Two of these beams carry the 1500 kg iron bed and slides of a wafer grinder, so each takes about 7.5 kN; 80 are needed a year. Each spans two steel cross beams whose faces are 1196 mm apart and 160 mm high, with its top flush with theirs at 230 mm above the floor, and nothing may hang lower than 50 mm above the floor. Measured from the front end on the centre line, M16 bolts come down into 20 mm pads at 58, 488 and 858 mm that are tapped in place, a service plate is held by two M6 screws at 1054 mm, 15 mm either side of centre, and steel drip trays cut to suit join both flanks tightly, in a dry but washable room.

The beam must hardly sag, and steel parts join it on all sides, so I weld it in and take plain S235 rectangular tube, sawn to 1196 mm and powder-coated with the frame. At 160 x 80 x 6 it uses the full height of the cross beams' faces.

I check it with the whole 7.5 kN at mid-span, which is harsher than three pads. The moment is 7500 x 1196 / 4 = 2.2 kN m. That gives less than 30 MPa, even where a bolt hole weakens the top wall, and a sag of about 0.15 mm.

Three Ø18 holes in the top wall let the M16 tap run out below the pads. The 6 mm wall is thick enough to tap M6 directly for the service plate, so no nuts are needed there. The sawn ends are broken by 0.3 mm, for the hands that lift the beam into the frame.

The model, in build123d:

```python
"""Bearer. The origin is the tube's middle, with y toward the rear: its front end is at y = -598, its top at z = 80.

CROSS_BEAM_Y, BEARER_Y, PAD_Y and SERVICE_Y count from the machine's front face, 202 in front of that end.
"""

from build123d import *

UP = (0, 0, 1)
DOWN = (0, 0, -1)
RIGHT = (1, 0, 0)
CUT = Mode.SUBTRACT


def pm(half, about=0):
    return about - half, about + half


def grid(xs, ys, zs):
    """Every point with one of these x, y and z; each is a number or several."""
    xs, ys, zs = (v if isinstance(v, (tuple, list)) else (v,) for v in (xs, ys, zs))
    return [(x, y, z) for x in xs for y in ys for z in zs]


G14, G14_PITCH = 13.157, 1.337  # ISO 228 G1/4
PITCH = {3: 0.5, 4: 0.7, 5: 0.8, 6: 1, 8: 1.25, 10: 1.5, 12: 1.75, G14: G14_PITCH, 16: 2, 20: 2.5}
DEPTH = 1480
EDGE_BREAK = 0.3  # on cut and sawn edges that a hand meets; they are broken by hand before the coat
BEAM_W, BEAM_H, BEAM_WALL = 80, 160, 6
CROSS_BEAM_Y = (162, DEPTH - 42)
BEARER_X, BEARER_Y, BEARER_L = 320, sum(CROSS_BEAM_Y) / 2, CROSS_BEAM_Y[1] - CROSS_BEAM_Y[0] - BEAM_W
PAD_Y = (260, 690, 1060)
SERVICE_Y = 1226
SERVICE_T = 4
SERVICE_FEET = grid((*pm(15, -BEARER_X), *pm(15, BEARER_X)), SERVICE_T, 30)


def facing(point, way, x=None):
    """A place with its z along way; on an upright wall its y points up."""
    return Location(Plane(point, x_dir=x or (RIGHT if way[2] else Vector(UP).cross(Vector(way))), z_dir=way))


def rounds(points, way, d, length, mode=Mode.ADD):
    with Locations(*[facing(p, way) for p in points]):
        Cylinder(d / 2, length, align=(Align.CENTER, Align.CENTER, Align.MIN), mode=mode)


def drill(points, way, d, depth):
    rounds(points, way, d, depth, CUT)


def tap(points, way, size, depth, through=False, core=drill):
    """Metric coarse and pipe threads; a blind one's core hole goes three pitches further."""
    drill(points, way, size, depth)
    if not through:
        core(points, way, size - PITCH[size], depth + 3 * PITCH[size])


def box_tube(plane, w, h, wall, length):
    with BuildSketch(plane) as section:
        RectangleRounded(w, h, 2 * wall)
        RectangleRounded(w - 2 * wall, h - 2 * wall, wall, mode=CUT)
    extrude(section.sketch, amount=length / 2, both=True)


with BuildPart() as bearer:
    box_tube(Plane.XZ, BEAM_W, BEAM_H, BEAM_WALL, BEARER_L)
    chamfer(bearer.faces().filter_by(Axis.Y).edges(), EDGE_BREAK)
    tap(grid(pm(15), SERVICE_Y + SERVICE_FEET[0][2] - BEARER_Y, BEAM_H / 2), DOWN, 6, BEAM_WALL, through=True)
    drill([(0, y - BEARER_Y, BEAM_H / 2) for y in PAD_Y], DOWN, 18, BEAM_WALL)  # room for the bed bolts' tips

result = bearer.part
```
